Where a cable hood stands on a motor's flat, painted top, the joint has to keep out dust and water jets to IP65. The hood's underside has a recess 0.8 mm deep, 22.2 mm long and 20.2 wide, starting 0.9 mm behind the hood's front wall. Two hard feet, 4.6 mm wide, reach in from the long sides round the screws, which lie 13.5 mm behind that wall and 7.7 mm either side of the middle. A plug passes through a 7.5 mm hole in the motor, on the centre line, 17.5 mm behind the wall. Above the recess the hood is hollow, so only a strip about 1.3 mm wide along the recess's edge, and 1.2 mm wide round the feet, presses on what lies in it. The metal reaches 95 °C; 20,000 hoods are fitted a year.

With feet that stop the hood at a fixed height, the sheet's thickness alone sets the squeeze. One millimetre in a 0.8 mm recess is pressed by 20%, enough to seal without bowing the hood. Nitrile rubber stands 95 °C and oil, and flat sheet is simply cut with a steel-rule die.

The outline is 21.9 x 19.9 mm, 0.15 mm inside the recess all round, so the rubber has somewhere to spread; what this gap can't take goes inward, under the hollow. It is notched round both feet with the same play, which keeps the screws outside the sealed area.

Apart from that the sheet is whole, with one 7.8 mm hole over the port. At least 1.5 mm of rubber remains between this hole and the rear edge, and 2.3 mm to the notches.

The part in FreeCAD (millimetres):

```python
"""Brake gasket."""

import FreeCAD as App
import Part
from FreeCAD import Vector

FLANGE_T = 8
BODY_L = 120
SHIELD_T = 3
SHIELD_AT = FLANGE_T + BODY_L
COVER_AT = SHIELD_AT + SHIELD_T
REAR_BEARING = (12, 28, 8, 17.1)  # 6001
WAVE_GAP = 2
REAR_BEARING_AT = COVER_AT - WAVE_GAP - REAR_BEARING[2]
END_FLOAT = 0.5
BRAKE_L = 24.5
BRAKE_PILOT_H = 1.3
WELL_DEPTH = 20
BOBBIN_WALL = 0.9
BOBBIN_L = 19.4
COIL_SOCKET = (6.6, 5.6, 6)
BRAKE_AT = REAR_BEARING_AT - END_FLOAT - BRAKE_PILOT_H - BRAKE_L
BOBBIN_AT = BRAKE_AT + WELL_DEPTH - BOBBIN_L
BRAKE_LEAD_AT = BOBBIN_AT + BOBBIN_L - BOBBIN_WALL - COIL_SOCKET[1] / 2
BRAKE = dict(at=93.5, length=24, width=22, screw_x=13.5, screw_y=7.7, well=4.8, hole=3)
HOOD_CORNER = 1.5
HOOD_LIP = 0.9
HOOD_FOOT = 0.8
GASKET_T = 1
GASKET_PLAY = 0.15
LEAD_PLAY = 0.3
BRAKE_PORT = 7.5


def hood_plan(hood, inset=0):
    """The hood's footprint, or what lies a distance inside it."""
    length, width = hood["length"] - 2 * inset, hood["width"] - 2 * inset
    plan = Part.makeBox(length, width, GASKET_T, Vector(inset, -width / 2, 0))
    corners = [e for e in plan.Edges if e.BoundBox.ZLength > GASKET_T / 2]
    return plan.makeFillet(max(HOOD_CORNER - inset, 0.7), corners)


def gasket_seat(hood, play=0):
    """The recess inside the hood's lip; it leaves a foot under each screw, which stands on the metal."""
    seat = hood_plan(hood, HOOD_LIP + play)
    x, y = hood["screw_x"], hood["screw_y"]
    r = hood["hole"] / 2 + HOOD_FOOT + play
    outer = y + 2 * hood["well"]
    for side in (1, -1):
        arc = Part.Arc(Vector(x - r, side * y, 0), Vector(x, side * (y - r), 0), Vector(x + r, side * y, 0))
        sides = Part.makePolygon([Vector(x + r, side * y, 0), Vector(x + r, side * outer, 0),
                                  Vector(x - r, side * outer, 0), Vector(x - r, side * y, 0)])
        foot = Part.Face(Part.Wire([arc.toShape()] + sides.Edges))
        seat = seat.cut(foot.extrude(Vector(0, 0, GASKET_T)))
    return seat


def gasket_face(hood):
    """Lies inside the hood's lip; notched for its feet, with a window for the wires."""
    window = Part.makeCylinder((BRAKE_PORT + LEAD_PLAY) / 2, GASKET_T, Vector(BRAKE_LEAD_AT - hood["at"], 0, 0))
    return gasket_seat(hood, GASKET_PLAY).cut(window)


result = gasket_face(BRAKE).removeSplitter()
Part.show(result)
```
